An upper guide roller hangs from this plate through a window in a machine frame; the roller's groove guides a turning ring. Take the window's centre as datum, with "across" along the frame member and "axial" along the roller's axis. Two cheeks, 160 mm across and 20 thick with inner faces 108 apart, are welded under the plate. Four M12 draw bolts go down into the frame at 107.5 across and 70 axial, each with a hard washer 35 mm wide above and below the plate, and a nut under the lower washer that clamps the plate against the bolt's head. Two M12 jack screws push on the frame at 107.5 across, on the axial centre. The roller must shift 3 mm axially either way. It can push outward with 5 kN, and axially with 4.4 kN about 240 mm below the plate. Makers of piling cages will use 240 of these a year.

The plate links the cheeks to six screws, so a flat 15 mm piece of S235 is enough, laser-cut and later welded. Taken as a beam with the whole push at its middle, it sees 2,500 × 107.5 / 7,500 = 36 MPa. The axial push loads one cheek up and the other down with 4,400 × 240 / 128 = 8.2 kN, half to each draw bolt, 27.5 beyond the cheek. On a 60 mm strip that adds 4,100 × 27.5 / 2,250 = 50 MPa.

The draw bolts pass through slots 14 wide and 20 long that lie axially and give the 3 mm each way. The jack screws run in M12 threads in the plate itself, 15 mm long, so turning them moves the roller toward or away from the ring; a nut on top locks each. These are tapped after the cheeks are welded.

The washers set the outline. At 255 across, a 35 mm washer stays 2.5 inside the edge. At 200 axially, it stays on the plate at both ends of the shift.

The model, in FreeCAD:

```python
"""Fork plate."""

import FreeCAD as App
import Part
from FreeCAD import Vector

PAD_PITCH = 215
FORK_BOLT_PITCH = 140
FORK_L = 255
FORK_W = 200
FORK_T = 15
FORK_CORNER = 5
FORK_SHIFT = 3  # each way in its slots, to bring the groove into the ring's plane
CLAMP_SLOT_W = 14


def clamp_slot(x, y):
    r = CLAMP_SLOT_W / 2
    y0, y1 = y - FORK_SHIFT, y + FORK_SHIFT
    a, b = Vector(x + r, y0, 0), Vector(x + r, y1, 0)
    c, d = Vector(x - r, y1, 0), Vector(x - r, y0, 0)
    outline = Part.Wire([
        Part.LineSegment(a, b).toShape(),
        Part.Arc(b, Vector(x, y1 + r, 0), c).toShape(),
        Part.LineSegment(c, d).toShape(),
        Part.Arc(d, Vector(x, y0 - r, 0), a).toShape(),
    ])
    return Part.Face(outline).extrude(Vector(0, 0, FORK_T))


plate = Part.makeBox(FORK_L, FORK_W, FORK_T, Vector(-FORK_L / 2, -FORK_W / 2, 0))
corners = [e for e in plate.Edges if e.BoundBox.ZLength > FORK_T / 2]
plate = plate.makeFillet(FORK_CORNER, corners)

cutters = []
for x in (-PAD_PITCH / 2, PAD_PITCH / 2):
    for y in (-FORK_BOLT_PITCH / 2, FORK_BOLT_PITCH / 2):
        cutters.append(clamp_slot(x, y))
    cutters.append(Part.makeCylinder(12 / 2, FORK_T + 2, Vector(x, 0, -1)))

result = plate.cut(cutters)
Part.show(result)
```
